- Carries the free-running rear track wheel of a 22 kg robot on its bearings.
- All positions run outward from the hub's inner end.
- Fixed journal, 25 mm, with two sealed bearings 25 x 37 x 7 at 0 to 7 and 28 to 35; a shoulder and a circlip hold the inner rings from outside.
- Wheel: bore 48, from 8 to 33.4, with six M4 screws on a 58 mm circle that reach 7.6 mm past its inner face.
- A thin cap ring, 48 across, goes on the outer end with six M2.5 screws on a 42.5 mm circle.
- A 4 mm hexagon key must pass right through on the 58 mm circle, at two opposite places midway between wheel screws.
- Up to 216 N of weight on the wheel, plus belt pull; grit and water.
- 20 a year.

The wheel starts 8 mm from the inner end, so a flange fills exactly that: 70 mm across and 8 thick, tapped M4 right through. The screws use 7.6 mm of it and don't stick out behind. Two 5.5 mm holes between them pass the key.

A 47.94 mm spigot centres the wheel, whose mid-plane at 20.7 lies between the two bearings. The outer rings turn, so they are pressed into seats 0.01 under size. A 33 mm bore between the seats leaves the shoulders that keep the hub in place along the axle.

The wall round the outer bearing is 5.5 mm thick. The M2.5 cap threads, 8 deep, sit in its middle with about 1.5 mm of metal on each side. I turn the hub from 7075 because of those walls and the short M4 threads.

The model, in CadQuery:

```python
"""Idler hub."""

import cadquery as cq

LEAD_IN = 0.5
PILOT_PLAY = 0.06  # off the spigot
SEAT_GRIP = 0.01  # seats of the bearings' outer rings, which turn, M7
MAIN_PULLEY_X = 164
HUB_D, HUB_FLANGE_D, HUB_BOLT_R, HUB_BOLTS = 48, 70, 29, 6
WHEEL_BEARING = (25, 28.8, 37, 7)
AXLE_BORE = 33
HOLDER_BOLT_R = HUB_BOLT_R
KEY_HOLE_D = 5.5  # through the rear wheel, for a 4 mm hexagon key
IDLER_HUB_X = 156
IDLER_HUB_END_X = 191
CAP_BOLT_R = (HUB_D + WHEEL_BEARING[2]) / 4
CAP_THREAD_L = 8


def hub_sleeve(length, collar, pilot_d, seat_d, seat_depth):
    """A sleeve with a collar for pulleys outside, and a seat for a 6805 at each end."""
    return (
        cq.Workplane("XY")
        .circle(HUB_FLANGE_D / 2)
        .extrude(collar)
        .edges("%CIRCLE")
        .chamfer(LEAD_IN)
        .faces(">Z")
        .workplane()
        .circle(pilot_d / 2)
        .extrude(length - collar)
        .faces(">Z")
        .edges()
        .chamfer(LEAD_IN)
        .faces(">Z")
        .workplane()
        .cboreHole(AXLE_BORE, seat_d, seat_depth)
        .faces("<Z")
        .workplane()
        .hole(seat_d, seat_depth)
        .faces("<Z or >Z")
        .edges(cq.selectors.RadiusNthSelector(0))
        .chamfer(LEAD_IN)
    )


def make_idler_hub():
    length, flange = IDLER_HUB_END_X - IDLER_HUB_X, MAIN_PULLEY_X - IDLER_HUB_X
    hub = hub_sleeve(length, flange, HUB_D - PILOT_PLAY, WHEEL_BEARING[2] - SEAT_GRIP, WHEEL_BEARING[3])
    hub = hub.faces("<Z").workplane().polarArray(HUB_BOLT_R, 0, 360, HUB_BOLTS).hole(4, flange)
    # as the wheel turns, they line up with the screws that clamp its journal to the robot's side
    hub = hub.faces("<Z").workplane().polarArray(HOLDER_BOLT_R, 90, 360, 2).hole(KEY_HOLE_D, flange)
    return hub.faces(">Z").workplane().polarArray(CAP_BOLT_R, 0, 360, HUB_BOLTS).hole(2.5, CAP_THREAD_L)


result = make_idler_hub()
```
